- Upper floor of a reception robot's wheeled base. It steadies two leg posts and carries the feet.
- Datum: midway between the posts; x forward, y left.
- It rests on six pillars with M6 threads at (-66, ±118), (-66, ±225) and (178, ±130). A cover lies 0.3 mm above it, so nothing may stand proud there.
- The 40 x 40 mm posts pass through at (0, ±134). Their brackets take M5 screws at x ±44, y ±124 and ±144.
- The feet take M5 screws from above at x -58 and 110, y ±78 and ±182.
- M4 screws from below: (126, ±82), (110, ±199.5), (-30, ±199.5), (231, ±171), (231, ±189).
- Cable bushings need 25 mm holes at (0, ±95); an M16 control sits at (-140, 0).
- Each post pushes fore and aft with up to 370 N.
- Free space: x -160 to 252, y ±243; at y ±164 to ±196 only to x 243, where the brackets on the M4 screws at x 231 rise in front of the plate.
- Dry indoors; 15 a year.

The plate has to hold two posts against 370 N each and offer threads to everything around it, with a flat top. I laser-cut it from 6 mm aluminium 6061 and tap it in a jig, which needs no die for 15 plates.

Six millimetres gives the M5 screws more than seven pitches of thread, so no nuts are needed under a closed base. It also swallows the countersinks of the pillars' M6 screws, which are 3.4 mm deep, so the cover can lie just above.

The outline is 400 x 480 mm with 30 mm corners. The posts get 40.5 mm square openings, 0.25 mm clear on each side; their brackets, not the cut edges, locate them.

Windows with 12 mm corners take about 0.94 kg out of a 3.1 kg blank. Solid metal remains round each post and pillar, where the push travels, and between all the windows. That is why the ones ahead of the posts are only 60 x 70 mm, from x 68 to 128: at 80 x 70 mm they would overlap the 84 x 62 mm ones by 1.2 mm at their corners, near (139, ±164), and open into them. The shorter windows leave a 10 mm web there, for 45 g more.

CAD program (CadQuery, mm):

```python
"""Deck plate."""

import cadquery as cq

CLEAR = {3: 3.4, 4: 4.5, 5: 5.5, 6: 6.6, 8: 9}
SUNK_HEAD = "ISO10642"
HEADS = {SUNK_HEAD: {3: (6.72, 1.86, 2), 5: (11.2, 3.1, 3), 6: (13.44, 3.72, 4)}}
PANEL_HOLE = 16.2
HARNESS_CLIP, SENSOR_CLIP = (12, 14), (3, 9.5)  # nylon P-clips: bore, and from the lead to the screw
DECK_X, DECK_SIZE, DECK_T = 42, (400, 480, 30), 6
RELEASE_X = -140
PROFILE = 40
GROMMET = (25, 22, 29)  # a nylon snap bushing: hole, bore, flange
DECK_LEAD_Y = 39  # the leads run up each leg so far inside its post, through bores that pass their plugs
LEG_Y = 134
FOOT_Y = 130


def both(value):
    return -value, value


def pairs(y, d):
    """Two values, d to either side of y, on both sides of the deck."""
    return tuple(s + t for s in both(y) for t in both(d))


def grid(xs, ys):
    """Every point with one of these values on each axis."""
    xs, ys = (v if isinstance(v, tuple) else (v,) for v in (xs, ys))
    return [(x, y) for y in ys for x in xs]


def rounded(places, width, height, radius):
    return (
        cq.Workplane("XY")
        .pushPoints(places)
        .rect(width, height)
        .extrude(DECK_T)
        .edges("|Z")
        .fillet(radius)
    )


PILLARS = [*grid(-66, both(118)), *grid(-66, both(225)), *grid(178, both(130))]
POSTS = grid(0, both(LEG_Y))
LINER_BRACKET_HOLES = grid(231, pairs(180, 9))
DECK_LEAD_WAYS = grid(0, both(LEG_Y - DECK_LEAD_Y))
DECK_CLIP_HOLES = grid(126, both(68 + HARNESS_CLIP[1])) + grid((110, -30), both(190 + SENSOR_CLIP[1]))
SOLE_HOLES = grid((-58, 110), pairs(FOOT_Y, 52))
BRACKET_HOLES = grid(both(PROFILE / 2 + 24), pairs(LEG_Y, 10))
DECK_THREADS = {4: DECK_CLIP_HOLES + LINER_BRACKET_HOLES,
                5: SOLE_HOLES + BRACKET_HOLES}

plate = rounded([(DECK_X, 0)], *DECK_SIZE)
plate = plate.cut(cq.Workplane("XY").pushPoints(POSTS).rect(PROFILE + 0.5, PROFILE + 0.5).extrude(DECK_T))
for places, size in (
    (grid(-80, 0), (80, 116)),
    (grid(128, 0), (188, 116)),
    (grid(-114, both(172)), (56, 84)),
    (grid(172, both(194)), (84, 62)),
    (grid(98, both(130)), (60, 70)),
):
    plate = plate.cut(rounded(places, *size, 12))

plate = (
    plate.faces(">Z")
    .workplane(origin=(0, 0, DECK_T))
    .pushPoints(PILLARS)
    .cskHole(CLEAR[6], HEADS[SUNK_HEAD][6][0], 90)
    .pushPoints(DECK_LEAD_WAYS)
    .hole(GROMMET[0])
    .pushPoints([(RELEASE_X, 0)])
    .hole(PANEL_HOLE)
)
for m, places in DECK_THREADS.items():
    plate = plate.pushPoints(places).hole(m)

result = plate
```
